At the end of each drone arm one part joins a propeller motor to a carbon tube of 30 mm outside diameter and houses the motor's controller. Datum is where rotor axis and tube axis cross at right angles: the tube ends 44 mm away, with 4 mm rivets through its top and bottom at 58 mm; the motor's 66 mm foot sits 17 mm above, on four M4 screws on a 30 mm circle, and its leads come down 24 mm from the rotor axis, toward the tube; a 72 mm lid, 14 mm below, is held by four M3 screws on a 62 mm circle and carries the controller, 44 × 30 × 15 mm. The rotor pulls with 90 N along its axis and twists with up to 2.9 N m, in rain, and half of the 480 made each year fly upside down.

The rotor must stay square to the arm, so seat and tube bore are cut in one piece of aluminium 6061-T6. Milling suits 480 a year.

- The drum is 70.6 mm across, with a room of 67 mm diameter and 28 mm height for the controller and its leads. Its wall is 1.8 mm, thickened to 2.5 mm round the lid. Four pillars take the lid's screws.
- The motor's floor is 3 mm thick. Four 24 × 12 mm slots lighten it, and one passes the motor's leads.
- The neck, 34 mm square, ends 82 mm from the rotor and grips 38 mm of tube. The moment at its mouth is 90 N × 82 mm = 7.4 N m.
- A 1.5 mm slit, 30 mm long, and four M3 screws in side ears close the 30.05 mm bore on the tube, which spreads the grip. The two rivet holes fix the angle.
- Behind the tube a 25 mm way leads the cables in, and a small notch at the lid drains the pods that stand upright.

CAD program (CadQuery, mm):

```python
"""Motor pod."""

import math
import cadquery as cq

TUBE_LEAD = 0.5
POCKET_R = 5
TUBE_D = 30
POD_BORE = TUBE_D + 0.05
RIVET_HOLE = 4.1
POD_D, POD_DRUM, POD_ROOM, POD_FLOOR, POD_BOTTOM = 72, 70.6, 67, 3, -14
NECK, NECK_END, NECK_STEP, NECK_CHAMFER, POD_TUBE_STOP, POD_RIVET_X = 34, -82, -40, 6, -44, -58
POD_TOP, CHAMFER_END = NECK / 2, NECK_STEP - 2
EAR_Y, EAR_H, SLIT, SLIT_END = 24.5, 12, 1.5, -52
POD_CLAMP_HOLES = [(u, v) for u in (-77, -66) for v in (-20.5, 20.5)]
POD_LEAD_X = -24
POD_VENT = 16
LEAD_WAY = 25
LID_THREAD = 7.5
POD_WINDOW, POD_DRAIN = (24, 12), (4.76, 1)  # length and width of the floor's slots, which save weight and pass the leads; width and height of the drain notch
PITCH = {2.5: 0.45, 3: 0.5, 4: 0.7, 5: 0.8}
CLEARANCE = {2.2: 2.5, 2.5: 2.9, 2.9: 3.3, 3: 3.4, 4: 4.5, 6: 6.4, 12: 12.3}


def sin(degrees):
    return math.sin(math.radians(degrees))


def cos(degrees):
    return math.cos(math.radians(degrees))


def polar(radius, angle, centre=(0, 0)):
    return centre[0] + radius * cos(angle), centre[1] + radius * sin(angle)


def circle_of(diameter, count, first=0):
    return [polar(diameter / 2, first + 360 * k / count) for k in range(count)]


MOTOR_HOLES = circle_of(30, 4, 45)
LID_HOLES = circle_of(62, 4, 45)

half, inner = NECK / 2, POD_ROOM / 2


def drum(diameter, top):
    """A round body with the neck's foot, filleted where they meet."""
    x = -math.sqrt((diameter / 2) ** 2 - half ** 2)
    return (
        cq.Workplane("XY", origin=(0, 0, POD_BOTTOM))
        .circle(diameter / 2)
        .extrude(top - POD_BOTTOM)
        .moveTo(NECK_END / 2, 0)
        .rect(-NECK_END, NECK)
        .extrude(top - POD_BOTTOM)
        .edges("|Z")
        .filter(lambda e: abs(e.Center().x - x) < 0.01)
        .fillet(6.6)
    )


# the drum, and the band round its foot
pod = drum(POD_DRUM, POD_TOP).union(drum(POD_D, -EAR_H / 2))
pod = pod.union(
    cq.Workplane("XY", origin=((NECK_END + NECK_STEP) / 2, 0, 0)).box(NECK_STEP - NECK_END, NECK, NECK)
)

# stopped chamfers along the neck
size = NECK_CHAMFER + 1
for turn in (0, 180):
    for side in (-1, 1):
        start = (CHAMFER_END, side * half, half - NECK_CHAMFER)
        end = cq.Workplane(obj=cq.Solid.makeCone(0, size, size, cq.Vector(*start), cq.Vector(0, 0, 1)))
        wedge = (
            cq.Workplane("YZ", origin=start)
            .polyline([(0, 0), (size, size), (-size, size)])
            .close()
            .extrude(NECK_END)
        )
        pod = pod.cut(end.rotate((0, 0, 0), (1, 0, 0), turn))
        pod = pod.cut(wedge.rotate((0, 0, 0), (1, 0, 0), turn))

# clamp ears
side = [(NECK_END, EAR_Y), (-62, EAR_Y), (SLIT_END - 2, half), (NECK_STEP - 4, half)]
ears = (
    cq.Workplane("XY", origin=(0, 0, -EAR_H / 2))
    .polyline(side + [(x, -y) for x, y in reversed(side)])
    .close()
    .extrude(EAR_H)
    .edges("|Z")
    .edges(">Y or <Y")
    .fillet(3)
    .edges("|Z")
    .filter(lambda e: abs(e.Center().x - (SLIT_END - 2)) < 0.01)
    .fillet(7)
)
pod = pod.union(ears)

room = (
    cq.Sketch()
    .circle(inner)
    .push(LID_HOLES)
    .circle(7.4 / 2, mode="s")
    .reset()
    .vertices()
    .filter(lambda v: abs(math.hypot(v.Center().x, v.Center().y) - inner) < 0.01 and abs(v.Center().y) > 1)
    .fillet(POCKET_R)
    .reset()
)
pod = pod.cut(
    cq.Workplane("XY", origin=(0, 0, POD_BOTTOM)).placeSketch(room).extrude(POD_TOP - POD_FLOOR - POD_BOTTOM)
)

neck_end = cq.Workplane("YZ", origin=(NECK_END, 0, 0))
pod = pod.cut(neck_end.circle(POD_BORE / 2).extrude(POD_TUBE_STOP - NECK_END))  # for a 30 mm carbon tube
pod = pod.cut(cq.Workplane("YZ", origin=(NECK_END, 0, 0)).circle(LEAD_WAY / 2).extrude(-NECK_END - 30))
lead_in = cq.Solid.makeCone(
    POD_BORE / 2 + TUBE_LEAD,
    POD_BORE / 2 - TUBE_LEAD,
    2 * TUBE_LEAD,
    cq.Vector(NECK_END, 0, 0),
    cq.Vector(1, 0, 0),
)
pod = pod.cut(cq.Workplane(obj=lead_in))

pod = pod.cut(cq.Workplane("XY", origin=(SLIT_END - 30, 0, 0)).box(60, 60, SLIT))

pod = (
    pod.copyWorkplane(cq.Workplane("XY", origin=(0, 0, EAR_H / 2)))
    .pushPoints(POD_CLAMP_HOLES)
    .cboreHole(3, CLEARANCE[3], EAR_H / 2, EAR_H)
)

top = cq.Workplane("XY", origin=(0, 0, POD_TOP))
pod = pod.copyWorkplane(top).pushPoints(MOTOR_HOLES).hole(CLEARANCE[4], POD_FLOOR)
pod = pod.copyWorkplane(top).pushPoints([(0, 0)]).hole(POD_VENT, POD_FLOOR)
pod = (
    pod.copyWorkplane(top)
    .polarArray(-POD_LEAD_X, 0, 360, 4)
    .slot2D(*POD_WINDOW, 90)
    .cutBlind(-POD_FLOOR)
)

pod = pod.cut(
    cq.Workplane("XY", origin=(inner, 0, POD_BOTTOM)).box(10, *POD_DRAIN, centered=(True, True, False))
)
pod = pod.cut(
    cq.Workplane("XY", origin=(POD_RIVET_X, 0, -NECK / 2)).circle(RIVET_HOLE / 2).extrude(NECK)
)

bottom = cq.Workplane(cq.Plane(origin=(0, 0, POD_BOTTOM), xDir=(1, 0, 0), normal=(0, 0, -1)))
pod = (
    pod.copyWorkplane(bottom)
    .pushPoints(LID_HOLES)
    .cboreHole(3 - PITCH[3], 3, LID_THREAD, LID_THREAD + 3 * PITCH[3])
)

result = pod
```
